In a servo's gear train this small gear turns loose on another gear's steel arbor, 1.985 mm in diameter, at about 4,400 rpm against the arbor's 325. It carries a 44-tooth brass wheel, 1 mm wide with a 3 mm bore, and must turn with it.

Measure from the fixed thrust face below. The brass wheel has to clear that face by 0.1 mm. The mating wheel has 44 teeth of module 0.3, shifted −0.35 module, and lies at z 1.4 to 2.7 on a centre distance of 8.4 mm. It can rise 0.2 mm. The next gear begins at z 3.05.

Torque at stall is 0.028 N m. Allow 0.07 module of backlash on this gear. It runs greased. We cannot grind bores under 3 mm. Quantity: 20,000 a year.

A centre distance of 8.4 mm at module 0.3 means 56 teeth in the pair, so this pinion has 12, shifted +0.35 to match its wheel.

It is its own bearing on a steel arbor, and a hardened bore of 2 mm could not be ground. Phosphor bronze solves both: the part is turned from both ends, reamed and hobbed. The tooth force is 0.028 / 0.0018 = 16 N, light enough for bronze.

The bore is 2.04 mm, because pressing the wheel on closes it by about 0.02. The wall under the teeth is 0.51 mm.

The teeth are 1.9 mm wide, from z 1.1 to 3.0, and cover the mating wheel even when it rises. Below them a 3.03 mm spigot takes the brass wheel with a 0.03 mm press, up to the ends of the teeth. The spigot is 1.1 mm long, so it stands 0.1 mm proud and takes the thrust.

The model, in build123d:

```python
"""Pinion 1, drawn upside down: z = 0 is the upper end of the teeth, and the spigot's end at z = 3 runs on the thrust face."""

import math
from collections import namedtuple
from build123d import *

Gear = namedtuple("Gear", "module teeth shift backlash angle", defaults=(20,))
SHIFT = 0.35
BACKLASH = 0.07
PINION_1 = Gear(0.3, 12, SHIFT, BACKLASH)
GEAR_BORE, GEAR_MOUTH_D = 2.04, 2.4  # pinion 1's bore closes by 0.02 when it is pressed home
PRESS = 0.03
SPIGOT_LEAD = 0.15
SMALL_SEAT = 3
WHEEL_1_W = 1
WHEEL_1_LAND = 0.1
PINION_1_W = 1.9
GEAR_1_H = WHEEL_1_LAND + WHEEL_1_W + PINION_1_W
ON_BASE = (Align.CENTER, Align.CENTER, Align.MIN)


def polar(r, degrees):
    return r * math.cos(math.radians(degrees)), r * math.sin(math.radians(degrees))


def tip_d(gear):
    return gear.module * (gear.teeth + 2 + 2 * gear.shift)


def root_d(gear):
    return gear.module * (gear.teeth - 2.5 + 2 * gear.shift)


def half_tooth(gear, r):
    """Half the angle that an involute tooth takes up at radius r, in degrees."""
    angle = math.radians(gear.angle)
    base = gear.module * gear.teeth / 2 * math.cos(angle)
    here = math.acos(min(base / r, 1))
    at_pitch = (math.pi / 2 + 2 * gear.shift * math.tan(angle) - gear.backlash) / gear.teeth
    return math.degrees(at_pitch + math.tan(angle) - angle - math.tan(here) + here)


def toothed(gear, tip=None, root=None):
    """The outline of a spur gear, with a tooth on +x."""
    tip, root = (tip or tip_d(gear)) / 2, (root or root_d(gear)) / 2
    foot = max(gear.module * gear.teeth / 2 * math.cos(math.radians(gear.angle)), root)
    flank = [(r, half_tooth(gear, r)) for r in (foot, (foot + tip) / 2, tip)]
    sunk, low, high = root - gear.module / 4, flank[0][1], flank[-1][1]
    with BuildSketch(mode=Mode.PRIVATE) as tooth:
        with BuildLine():
            for side in (-1, 1):
                ThreePointArc(*[polar(r, side * half) for r, half in flank])
            ThreePointArc(polar(tip, -high), (tip, 0), polar(tip, high))
            Polyline(polar(foot, -low), polar(sunk, -low), polar(sunk, low), polar(foot, low))
        make_face()
    with BuildSketch(mode=Mode.PRIVATE) as outline:
        Circle(root)
        with PolarLocations(0, gear.teeth):
            add(tooth.sketch)
    return outline.sketch


def turned(points):
    """The solid of revolution about z through (diameter, z) points."""
    with BuildPart(mode=Mode.PRIVATE) as body:
        with BuildSketch(Plane.XZ):
            Polygon(*[(d / 2, z) for d, z in points], align=None)
        revolve(axis=Axis.Z)
    return body.part


with BuildPart() as pinion:
    with BuildSketch():
        add(toothed(PINION_1))
    extrude(amount=PINION_1_W)
    Cylinder((SMALL_SEAT + PRESS) / 2, GEAR_1_H, align=ON_BASE)
    chamfer(pinion.edges().group_by(Axis.Z)[-1], SPIGOT_LEAD)
    add(turned([(0, 0), (GEAR_MOUTH_D, 0), (GEAR_BORE, (GEAR_MOUTH_D - GEAR_BORE) / 2), (GEAR_BORE, GEAR_1_H), (0, GEAR_1_H)]), mode=Mode.SUBTRACT)

result = pinion.part
```
